This is the fixed middle body of a 52 mm robot joint, 1,200 a year, and it must keep gear and motor on one axis while leading off 3 W from the windings, 11 W in peaks. Measured rearwards from the gear face, it holds a 13 × 19 × 3 shaft seal from -0.3 mm, a spring washer in a 0.6 mm gap, a 15 × 21 × 4 bearing from 3.3 mm and a 43 mm stator, 8 long, from 9.3 mm; the gear unit brings a 39 mm centring bore 1.8 deep, a 40 × 1 O-ring and eight M2 screws on a 47 circle (first at 27.5°) that reach 4.5 mm in. At 30.2 mm a rear housing enters with a 42.98 spigot 8.3 long, six M1.6 screws on a 46.2 circle (first at 0°) that reach 2.9 mm in, and a 2 mm dowel at radius 23.4, 270°.

Concentric seats and a path for heat decide this piece. It is turned from 6061-T6, which conducts well, and black anodised. The gear's pilot and face and the seats for seal, bearing and stator are cut in one chucking, pilot and face with a back-turning tool, so their errors don't add up.

The pilot is 38.99 mm across and 1.5 long, which leaves 0.01 mm of play in the 39 mm bore. The bearing seat is 21.02, so the outer ring can slide under its washer. The stator rests on a shoulder that narrows to 41 mm and is bonded into a wall 4 to 4.5 mm thick, which carries its heat outwards. Between the 24 mm bearing hub and that wall the floor is turned down to save mass.

The M2 threads are 5.3 deep and the M1.6 threads 3.5, so no screw bottoms. The small rear screws leave 0.8 mm of metal towards the 43 mm bore.

The model, in CadQuery:

```python
"""Motor housing. Z runs rearwards along the axis; the gear face, from which the brief measures, is at z = 21.7."""

import math
import cadquery as cq

CLOSE = 0.02            # play of the front bearing's outer ring in its G7 seat
REGISTER = 0.01         # H6/h5: play of the pilot that centres the gear on the motor
LEAD_IN = 0.3
BREAK = 0.15
BODY_D = 52
WAIST_D = 51
Z_HOUSING = 21.7
Z_WAIST = 36.5
Z_REAR = 51.9
NOTCH_AT, REAR_AT = 35.5, 8     # how the gear unit and the housings are turned about the axis
NOTCHES = 8
GEAR_PCD = 47
GEAR_SCREW = 2
PITCH = {1.6: 0.35, 2: 0.4, 2.5: 0.45, 3: 0.5}
TAP_RUN_OUT = 1.6       # pitches of drilled hole under a blind thread
DOWEL_D = 2
BRIM_BORE_D = 39
GEAR_PILOT_H = 1.5
GEAR_ORING = (40, 1)
GROOVE_W, GROOVE_DEEP = 1.3, 0.8        # in cords
SHAFT_SEAL = (13, 19, 3)
STATOR_D = 43
Z_STATOR = 31
FRONT_BEARING = (15, 21, 4)
FRONT_SEAT_D = FRONT_BEARING[1] + CLOSE
Z_FRONT_BEARING = 25
Z_HUB = Z_FRONT_BEARING + FRONT_BEARING[2]
WASHER_GAP = 0.6
Z_WASHER = Z_FRONT_BEARING - WASHER_GAP
Z_SEAL = Z_WASHER - SHAFT_SEAL[2]
SEAL_LIP_D, FRONT_HUB_D, COIL_ROOM_D, Z_NOSE, Z_FLOOR, GEAR_THREAD = 14, 24, 41, 20.6, 23.7, 5.3
REAR_PCD = 46.2
REAR_SCREWS = 6
REAR_THREAD = 3.5
REAR_DOWEL_Y = -23.4
REAR_DOWEL_DEEP = 3.9


def polar(r, angle):
    return r * math.cos(math.radians(angle)), r * math.sin(math.radians(angle))


def circle_of(pcd, count, first=0):
    return [polar(pcd / 2, first + 360 * k / count) for k in range(count)]


HOUSING_HOLES = circle_of(GEAR_PCD, NOTCHES, NOTCH_AT - REAR_AT)
REAR_HOLES = circle_of(REAR_PCD, REAR_SCREWS)
REAR_DOWEL = (0, REAR_DOWEL_Y)


def profile(outside, inside):
    """Closed outline of a turned piece, from rising corners (diameter, z) or (diameter, z, chamfer)."""
    corners = outside + inside[::-1]
    points = [cq.Vector(c[0] / 2, c[1]) for c in corners]
    cut = []
    for k, (corner, here) in enumerate(zip(corners, points)):
        neighbours = (points[k - 1], points[(k + 1) % len(points)])
        ends = [here + (p - here).normalized() * corner[2] for p in neighbours] if len(corner) > 2 else [here]
        cut += [(round(p.x, 4), round(p.y, 4)) for p in ends]
    return cut


def ring(bore, outside, z0, z1):
    return cq.Workplane("XY", origin=(0, 0, z0)).circle(outside / 2).circle(bore / 2).extrude(z1 - z0)


def drill_depth(size, thread):
    return thread + TAP_RUN_OUT * PITCH[size]


def blind_threads(places, size, z, thread):
    """Tapped holes from the face at z, to be cut away; a positive thread length runs up."""
    way = math.copysign(1, thread)
    face = cq.Workplane("XY", origin=(0, 0, z))
    threads = face.pushPoints(places).circle(size / 2).extrude(thread)
    drilled = face.pushPoints(places).circle((size - PITCH[size]) / 2).extrude(way * drill_depth(size, abs(thread)))
    return threads.union(drilled)


Z_GEAR_PILOT = Z_HOUSING - GEAR_PILOT_H
MOTOR_HOUSING = profile(
    [(BRIM_BORE_D - REGISTER, Z_GEAR_PILOT, LEAD_IN), (BRIM_BORE_D - REGISTER, Z_HOUSING), (BODY_D, Z_HOUSING, BREAK),
     (BODY_D, Z_WAIST), (WAIST_D, Z_WAIST + (BODY_D - WAIST_D) / 2), (WAIST_D, Z_REAR)],
    [(BRIM_BORE_D - 3, Z_GEAR_PILOT), (BRIM_BORE_D - 3, Z_NOSE), (SEAL_LIP_D, Z_NOSE), (SEAL_LIP_D, Z_SEAL),
     (SHAFT_SEAL[1], Z_SEAL), (SHAFT_SEAL[1], Z_WASHER, LEAD_IN), (FRONT_SEAT_D, Z_WASHER), (FRONT_SEAT_D, Z_HUB, LEAD_IN),
     (COIL_ROOM_D, Z_HUB), (COIL_ROOM_D, Z_STATOR), (STATOR_D, Z_STATOR), (STATOR_D, Z_REAR, LEAD_IN)])

bore, cord = GEAR_ORING

housing = (
    cq.Workplane("XZ").polyline(MOTOR_HOUSING).close().revolve(360, (0, 0, 0), (0, 1, 0))
    .cut(ring(FRONT_HUB_D, COIL_ROOM_D, Z_FLOOR, Z_HUB))
    .cut(ring(bore, bore + 2 * GROOVE_W * cord, Z_HOUSING, Z_HOUSING + GROOVE_DEEP * cord))
    .cut(blind_threads(HOUSING_HOLES, GEAR_SCREW, Z_HOUSING, GEAR_THREAD))
    .cut(blind_threads(REAR_HOLES, 1.6, Z_REAR, -REAR_THREAD))
    .cut(cq.Workplane("XY", origin=(0, 0, Z_REAR)).center(*REAR_DOWEL).circle(DOWEL_D / 2).extrude(-REAR_DOWEL_DEEP))
)

result = housing
```
